A lid for the encoder chamber at the back of a hosed-down servo motor. It comes off whenever the encoder is changed. Heights are from the chamber's rim.

- Rim outline: an 86.8 mm circle, with a block 68.8 mm wide reaching 45.3 mm above the centre, ears of 3.7 mm radius round the side and bottom screws, and two lugs of 7.3 mm radius round (±25.6, -36) mm.
- Seven M3 threads at (0, -40.2), (±40.2, ±13.8) and (±30.8, 30.5) mm.
- Chamber mouth: 80 mm across, with small bosses intruding at the screws. It also opens up into the block, to a roof 54.4 mm wide and 41.5 mm above the centre, from which two ribs hang down to 37.5 mm; and down into both lugs, with a radius of 4.7 mm round their centres.
- Encoder: 50 mm across, central, standing 6.3 mm above the rim. It must not be touched.
- A flat rubber gasket 1.5 mm thick lies inside the screws and is cut clear outside them. It needs a squeeze of 20%, whatever the screw torque.
- Outer height at most 15 mm; IP66; 105 °C.
- Quantity: 12,000 a year.

The gasket must end up 1.2 mm thick however hard the screws are turned. The cover therefore stands on seven cast heels, 1.2 mm high, just outside the screws. Metal meets metal there, and the gasket cannot be crushed.

It is die-cast in A380 and used without machining. The screw holes are cast with taper, about 4.1 mm wide at the top. The plate is 4 mm thick to stay stiff between screws and follows the rim just inside its edge.

A dome 62 mm across with a 2 mm wall clears the encoder by 2.8 mm at the top and at least 3 mm round the side. The whole cover stands 11.1 mm above the rim. Four short lips, 2.6 mm deep, guide it into the mouth with 0.4 mm of play and keep the gasket from slipping inward. They are arcs rather than a full ring, so they miss the bosses at the screws.

The model, in CadQuery:

```python
"""Encoder cover. z = 0 is the plate's underside, 1.2 above the chamber's rim; z points away from the motor."""

from math import copysign, radians, tan
import cadquery as cq

BOSS_DRAFT = 3
CAST_R = 1
FLANGE_T = 9.9
HOUSING_L = 125
UPPER_TIE = (24.4, 36.8)
LOWER_TIE = (25.6, -36)
HOUSING_END = FLANGE_T + HOUSING_L
BELL_L, BELL_D = 33, 88
BLOCK_W, BLOCK_TOP = 70, 45.3
LUG_R = 7.9
EAR_X, EAR_Y, EAR_R = 40.2, 13.8, 4.3
BLOCK_EAR_X, BLOCK_EAR_Y = 30.8, 30.5
BELL_WALL = 4
BODY_L = 179
COVER_T, COVER_INSET, DOME_D, DOME_WALL, LIP_H, LIP_PLAY = 4, 0.7, 62, 2, 2.6, 0.4
LIPS = [(-10, 20), (170, 20), (209, 12), (319, 12)]  # start and length in degrees
GASKET_GAP = 1.2
HEEL_R = 3.9
HEEL_OUT = 3.9
COVER_AT = HOUSING_END + BELL_L + GASKET_GAP
QUADRANTS = [(1, 1), (-1, 1), (-1, -1), (1, -1)]
REAR_TIE_SCREWS = [(side * x, y) for x, y in (UPPER_TIE, LOWER_TIE) for side in (1, -1)]
COVER_SCREWS = [(0, -EAR_X), *((i * EAR_X, k * EAR_Y) for i, k in QUADRANTS), *((i * BLOCK_EAR_X, BLOCK_EAR_Y) for i in (1, -1))]
HEELS = [(0, -EAR_X - HEEL_OUT), *((x + copysign(HEEL_OUT, x), y) for x, y in COVER_SCREWS[1:])]


def corners(face):
    """The vertices at which an outline kinks."""
    def kinks(vertex):
        spot = vertex.Center()
        a, b = [edge.tangentAt(end) for edge in face.Edges() for end in (0, 1) if (edge.positionAt(end) - spot).Length < 1e-5]
        return abs(a.dot(b)) < 0.999
    return [vertex for vertex in face.Vertices() if kinks(vertex)]


def section(*points):
    """Half a section to revolve about z, from (diameter, z) or (diameter, z, corner radius)."""
    outline = [(p[0] / 2, p[1]) for p in points]
    half = cq.Sketch().polygon([*outline, outline[0]])
    for d, z, radius in (p for p in points if len(p) == 3):
        half = half.reset().vertices(cq.selectors.NearestToPointSelector((d / 2, z, 0))).fillet(radius)
    return cq.Workplane("XZ").placeSketch(half.reset())


def bore(points):
    return section((0, points[0][1]), *points, (0, points[-1][1]))


def bell_outline(top=BLOCK_TOP, inset=0):
    """A round body with the connector block on top, two lugs below and ears for the cover's screws."""
    outline = (
        cq.Sketch()
        .circle(BELL_D / 2 - inset)
        .push([(0, (top - inset) / 2)])
        .rect(BLOCK_W - 2 * inset, top - inset)
        .reset()
        .push(COVER_SCREWS[:5])
        .circle(EAR_R - inset)
        .reset()
        .push(REAR_TIE_SCREWS[2:])
        .circle(LUG_R - inset)
        .reset()
        .clean()
    )
    face = outline.faces().val()
    return face.fillet2D(1.2 * CAST_R + inset, corners(face))


def drafted(face, height, angle):
    """A plate on z = 0 that narrows upwards, cut off level at its height."""
    body = cq.Solid.extrudeLinear(face, cq.Vector(0, 0, height + 1), angle)
    return cq.Workplane(obj=body).intersect(cq.Workplane().box(120, 120, 2 * height))


def cones(points, radius, height, angle):
    """Cones on z = 0 that widen upwards by the angle."""
    cone = cq.Solid.makeCone(radius, radius + height * tan(radians(angle)), height)
    return cq.Workplane().pushPoints(points).eachpoint(lambda loc: cone.moved(loc))


top = BODY_L - COVER_AT
inside, lip = DOME_D - 2 * DOME_WALL, BELL_D - 2 * BELL_WALL - 2 * LIP_PLAY
plate, heel_edge = bell_outline(inset=COVER_INSET), bell_outline(inset=COVER_INSET + 0.1)

dome = bore([(DOME_D + 6, 0), (DOME_D + 6, COVER_T), (DOME_D, COVER_T, 1.5 * CAST_R), (DOME_D - 2, top, 3 * CAST_R)])
hollow = bore([(inside + 8, -1), (inside + 8, 0), (inside + 0.8, 0, 2 * CAST_R), (inside - 1.4, top - DOME_WALL, 1.5 * CAST_R)])
cover = (
    drafted(plate, COVER_T, BOSS_DRAFT)
    .union(dome.revolve(360, (0, 0), (0, 1)))
    .cut(hollow.revolve(360, (0, 0), (0, 1)))
)

# Four lips guide it into the chamber and keep the gasket in place
for turn, arc in LIPS:
    arc_section = section((lip, 0), (lip - 0.6, -LIP_H), (lip - 3.4, -LIP_H), (lip - 4, 0))
    cover = cover.union(arc_section.revolve(arc, (0, 0), (0, 1)).rotate((0, 0, 0), (0, 0, 1), turn))

# A heel at each screw stands on the rim, and so sets the gasket's squeeze
heels = (
    drafted(heel_edge, GASKET_GAP, 2 * BOSS_DRAFT)
    .intersect(cones(HEELS, HEEL_R, GASKET_GAP, -2 * BOSS_DRAFT))
    .cut(cones(COVER_SCREWS, 1.8, GASKET_GAP, 2 * BOSS_DRAFT))
    .mirror("XY")
)
cover = cover.union(heels)

screw_r = 2.05 - COVER_T * tan(radians(1.5 * BOSS_DRAFT))
cover = cover.cut(cones(COVER_SCREWS, screw_r, COVER_T, 1.5 * BOSS_DRAFT))

result = cover
```
